- Front cover of a robot cell's cabinet, removed for access to the electrics. 60 a year.
- Datum: middle of the width, and the frame's underside.
- The side covers fold round the corners and end at x = ±455.
- The table's underside is at height 750.
- The frame takes M5 screws at x = -433, 0 and 433 at heights 20 and 730, and at x = ±433 at height 375.
- During teaching, a 0.37 kg hand unit hangs anywhere on its face by two magnets, 20 in diameter.
- The cabinet holds 230 V units. The cover's earth wire ends in an M5 ring terminal on its inside, at x = 370 (right of the middle, seen from outside) and height 225.
- Seen by every visitor; wiped with shop cleaners.

The magnets decide the material: the sheet has to be steel, so aluminium or plastic is out. I use DC01, 1.5 thick, cut by laser and powder coated. The frame behind it supports all four edges, so it stays flat, with no folds.

It is 909 wide, which leaves 0.5 to each side cover, and 751.5 high. The upper edge stops 0.5 under the table and the lower one hangs 2 below the frame, hiding its edge.

Eight 6 mm holes take the M5 screws. The extra millimetre lets the sheet be shifted until the gaps look even. The corners are rounded by 1 for the hands that carry its 8 kg.

Powder insulates the sheet from the frame, so the earth wire needs bare metal. The program shows the sheet alone: an M5 x 10 earthing stud must be welded to its inside, at the place in the brief, before coating, with its thread and flange masked. Capacitor discharge welding hardly marks the face.

The part in build123d (millimetres):

```python
"""Cabinet front, lying flat with its outside up: x runs along the width and y up the cabinet.
The origin is the sheet's middle, 373.75 above the frame's underside; the heights named below count from the shop floor."""

from build123d import *

PROFILE = 40
HALF = PROFILE / 2
FRAME_Z, FRAME_H = 105, 750  # cabinet frame: underside and height
WIDTH_RAIL = 826
FRAME_X = WIDTH_RAIL / 2 + 2 * PROFILE
FRAME_TOP = FRAME_Z + FRAME_H
LOW_Z, MID_Z, HIGH_Z = FRAME_Z + HALF, FRAME_Z + FRAME_H / 2, FRAME_TOP - HALF
SHEET, SHEET_HOLE, SHEET_GAP = 1.5, 6, 0.5
SHEET_Z = FRAME_Z - 2  # lower edge of the cabinet sheets
SHEET_H = FRAME_TOP - SHEET_GAP - SHEET_Z
SEAM_X = 455  # the side sheets fold round the corners to here
Z = Vector(0, 0, 1)
POST_SLOT_X = FRAME_X - 3 * HALF
SHEET_MID = SHEET_Z + SHEET_H / 2


def eight_holes(half):
    return [(x, z - SHEET_MID) for z in (LOW_Z, MID_Z, HIGH_Z) for x in (-half, 0, half) if x or z != MID_Z]


FRONT_HOLES = eight_holes(POST_SLOT_X)


def outline_with_holes(width, height, holes, d=SHEET_HOLE, radius=1):
    with BuildSketch() as flat:
        RectangleRounded(width, height, radius)
        with Locations(*holes):
            Circle(d / 2, mode=Mode.SUBTRACT)
    return flat.sketch


flat = outline_with_holes(2 * (SEAM_X - SHEET_GAP), SHEET_H, FRONT_HOLES)
thickness = SHEET

with BuildPart() as sheet:
    extrude(flat, amount=thickness, dir=Z)

result = sheet.part
```
